When a weight bench's backrest is lowered past flat it must come to rest at 17 degrees of decline, on two of these parts, one on each of its side rails, each taking 810 N. The rails are upright steel tubes 40 mm deep, with inner faces 50 mm from the bench's middle; the part lands on the level top of a fixed 4 mm thick steel lip that spans 20 to 44 mm from the middle and, with the backrest in decline, lies 410 mm from the hinge along the rail and 27.8 mm below the rail's centreline. A folded prop 25 mm wide lies along the middle between the pair, and the yearly need is 40,000.

The lip lies inboard of the rail and below it, so the stop has to reach in and down. A piece of 10 x 30 mm flat bar in S235, welded on edge to the rail's inner face, does this with two saw cuts and no tooling of its own.

Its 30 mm width reaches from the rail to 20 mm from the middle. That covers the whole lip and leaves 7.5 mm on each side of the prop.

It is 38 mm long: about 8 mm stands out below the rail, and 30 mm lies against the rail's wall for the weld. The lower end is mitred by 17 degrees, so in decline it meets the level lip flat and not on an edge.

The load acts about 18 mm from the wall: 810 x 18 / 1,500 = 10 MPa in the bar.

The part in FreeCAD (millimetres):

```python
"""Decline stop. Its mitred end lands flat on the fixed lip in decline.

The origin is the middle of that end; x runs along the rail, away from the hinge, and z up the rail's depth.
"""

from math import radians, tan
import FreeCAD as App
import Part
from FreeCAD import Vector

DECLINE = -17
STOP = (10, 30, 38)  # flat bar: thickness, width, length

half = STOP[0] / 2
mitre = half * tan(radians(-DECLINE))

profile = Part.makePolygon([
    Vector(-half, -STOP[1] / 2, -mitre),
    Vector(half, -STOP[1] / 2, mitre),
    Vector(half, -STOP[1] / 2, STOP[2]),
    Vector(-half, -STOP[1] / 2, STOP[2]),
    Vector(-half, -STOP[1] / 2, -mitre),
])
result = Part.Face(profile).extrude(Vector(0, STOP[1], 0))
Part.show(result)
```
